Two joints in the wrist of a classroom robot arm each need a part that takes a servo's turn to the tube beyond, 6,000 a year in all. Heights count along the joint's axis from the rim of the barrel that holds the servo: a bearing of 25 mm bore fills the first 4 mm down, an 11.8 mm horn lies 11 mm down with four M2 threads on an 8 mm circle, and a 37.6 mm tube with 2 mm walls starts 5.6 mm up. One half of the tube has bosses for 2 mm screws, 13 mm to each side and 10.1 mm up, ending 1.5 mm short of the middle plane; the other half, a cover, bears 15 mm off the axis with a 2 mm screw 8.6 mm up. A flat lead with an 8.6 x 1.7 mm plug passes through; expect 0.44 N m of torque and 0.45 N m of tilt.

If the hub were part of the bent tube, no driver would reach the horn's screws. As a separate foot it is screwed to the horn first, and the tube follows.

It is moulded in PC-ABS, and the 25.05 mm bearing seat is milled afterwards. Four shoulder screws in reamed 3 mm holes carry the torque: 0.44 / (4 x 0.004) = 27.5 N each, under 5 MPa on the 2.1 mm floor. A 9 x 4.8 mm window passes the plug, and below the bearing the hub narrows to 16.4 mm, where the lead can wind.

Outside, a ring 5.1 mm high continues the tube's outline. Two lugs, just under 3 mm thick, meet the tube's bosses, and a 3.5 mm ear takes the cover's screw. A short collar centres the tube. It is left open beside the ear, where the plug has to come in.

CAD program (CadQuery, mm):

```python
"""Wrist foot. z = 0 is the rim of the servo's barrel, and z runs down into the barrel: the tube lies toward -z."""

import math
import cadquery as cq

JOINT_GAP = 0.4
WALL = 2
DRAFT, LEAST = 0.7, 0.55  # degrees: on walls, and in holes and on seats
SEAM = 0.1  # between the foot's ring and the tube
LEAD_IN = 0.4
PILOT = 1.6
CLEARANCE = 2.4

# The small joint; depths are below the mouth of the barrel that holds the servo
BORE = 25  # bearing 6705
WIDTH = 4
HORN = 11  # depth of the horn's face
HORN_CIRCLE = 8
SHOULDER = 3  # of the horn's screws: it fits a reamed hole, and carries the torque
DRUM = 16.4  # diameter of the hub behind the bearing, which the lead winds on
FLOOR = 2.1  # thickness of the hub at the horn
WINDOW = (9, 4.8)  # in the hub, for the lead and its plug: length, width
WINDOW_R = 7.9  # how far off the axis it lies

HUB_PRESS = 0.05  # on a hub's diameter in its inner ring, where warming tightens it
WRIST_R = 18.8
WRIST_RING = 5.5
INDEX_WIDTH, INDEX_LENGTH, INDEX_DEPTH = 2.5, 4.2, 0.35  # the zero marks on both sides of every joint
LUG = 3  # thickness of the two lugs by which a foot carries its link
WRIST_COLLAR, WRIST_LUG_RISE, WRIST_LUG_Y = 2, 4.5, 13
EAR_LENGTH, EAR_RISE, EAR_R, EAR_THICK = 5.8, 3, 15, 3.5  # on a wrist foot, for the cover's screw


def slope(length, degrees=DRAFT):
    return abs(length) * math.tan(math.radians(degrees))


def block(xs, ys, start, end, draft=DRAFT, corner=0):
    """A rib, pad or pocket along z: xs by ys at start, widening toward end."""
    outlines = []
    for z, more in ((start, 0), (end, slope(end - start, draft))):
        x0, x1, y0, y1 = min(xs) - more, max(xs) + more, min(ys) - more, max(ys) + more
        outline = cq.Wire.makePolygon([(x0, y0, z), (x1, y0, z), (x1, y1, z), (x0, y1, z)], close=True)
        outlines.append(outline.fillet2D(corner + more, outline.Vertices()) if corner else outline)
    return cq.Workplane(obj=cq.Solid.makeLoft(outlines, True))


def turned(*profile):
    """A body of revolution about z from (radius, z) corners."""
    return cq.Workplane("XZ").polyline(profile).close().revolve(360, (0, 0, 0), (0, 1, 0))


def about(centre, size):
    return (centre - size / 2, centre + size / 2)


def index_marks(z, radius, length=INDEX_LENGTH):
    """Round-ended zero marks on a barrel, open toward its end at z."""
    floor, start, end = radius - INDEX_DEPTH, z - length, z + length
    slot = (
        cq.Workplane("YZ", origin=(radius - 2, 0, z))
        .rect(INDEX_WIDTH, 2 * length)
        .extrude(6)
        .edges("|X")
        .fillet(INDEX_WIDTH / 2 - 0.05)
    )
    grow = slope(length + 1)
    mark = slot.cut(turned((0, end + 1), (floor - grow, end + 1), (floor + grow, start - 1), (0, start - 1)))
    return [mark.rotate((0, 0, 0), (0, 0, 1), turn) for turn in (90, -90)]


def hub_outline(wall=0.0):
    """The hub as (radius, z) corners, or with wall its hollow; z = 0 is the mouth of the barrel that it runs in."""
    r, drum = (BORE + HUB_PRESS) / 2 - wall, DRUM / 2 - wall * 0.7
    start, tip = -JOINT_GAP - 1 - wall, HORN - wall * FLOOR / WALL
    seat = WIDTH - wall * 0.9
    draft = DRAFT if wall else 0  # the seat is milled straight
    return [(0, start), (r + slope(seat - start, draft), start), (r, seat - LEAD_IN), (r - LEAD_IN, seat),
            (drum, seat + 0.3), (drum - slope(tip - seat), tip), (0, tip)]


def hub():
    """The hub that runs through the bearing. The horn is its only stop, so that nothing pulls or pushes the servo's shaft."""
    return turned(*hub_outline())


def hub_window():
    """For the lead and its plug."""
    length, width = WINDOW
    return block(about(0, length), about(WINDOW_R, width), HORN + 1, -JOINT_GAP - WALL - 1, corner=1)


def hub_hollow():
    """The hub's hollow, and the reamed holes for the horn's screws."""
    screws = (
        cq.Workplane("XY", origin=(0, 0, HORN + 1))
        .polarArray(HORN_CIRCLE / 2, 45, 360, 4)
        .circle(SHOULDER / 2)
        .extrude(-(FLOOR + 1.5))
    )
    return [turned(*hub_outline(WALL)), screws]


def foot_ring(radius, height, bore):
    """A foot's disc and outer ring."""
    face = -JOINT_GAP
    return turned((0, face), (radius - slope(height), face), (radius, -height), (bore, -height),
                  (bore - slope(height), face - WALL), (0, face - WALL))


def collar(radius, height, length):
    """The part of a foot that stands inside the tube."""
    r, end = radius - WALL - 0.1, -height - length
    return turned((r - 1.9, -1), (r + 0.5, -1), (r + 0.5, -height), (r, -height),
                  (r - slope(length), end + LEAD_IN), (r - LEAD_IN, end), (r - 1.6, end))


def wrist_lug_holes():
    """Through the two lugs, and the pilot in the ear."""
    face = -WRIST_RING - SEAM
    lugs = (
        cq.Workplane("YZ", origin=(LUG, 0, face - WRIST_LUG_RISE))
        .pushPoints([(-WRIST_LUG_Y, 0), (WRIST_LUG_Y, 0)])
        .circle(CLEARANCE / 2)
        .extrude(-45 - LUG)
    )
    start = EAR_R - EAR_THICK - 1
    pilot = cq.Workplane("YZ", origin=(-start, 0, face - EAR_RISE)).circle(PILOT / 2).extrude(start - 45)
    return [lugs, pilot]


def make_wrist_foot():
    # A piece of its own, so that a driver reaches the horn's screws; its seam runs all round the neck
    tip = -WRIST_RING - SEAM - WRIST_LUG_RISE - 2.8
    foot = foot_ring(WRIST_R, WRIST_RING, WRIST_R - WALL)
    # open beside the ear, to let a plug in
    foot = foot.union(collar(WRIST_R, WRIST_RING, WRIST_COLLAR).intersect(block((-9.4, WRIST_R), about(0, 50), -20, 0)))
    for side in (-1, 1):
        ys = (side * (WRIST_LUG_Y - 2.2), side * (WRIST_LUG_Y + 2.8))
        foot = foot.union(block(about(0, LUG - 0.06), ys, tip, -1, LEAST))
    foot = foot.union(block((EAR_THICK - EAR_R, 0.03 - EAR_R), about(0, 4.4), -WRIST_RING - EAR_LENGTH, -1, LEAST))
    foot = foot.union(hub())
    for tool in (*hub_hollow(), hub_window(), *wrist_lug_holes()):
        foot = foot.cut(tool)
    for mark in index_marks(-JOINT_GAP, WRIST_R - slope(WRIST_RING)):
        foot = foot.cut(mark)
    return foot


result = make_wrist_foot()
```
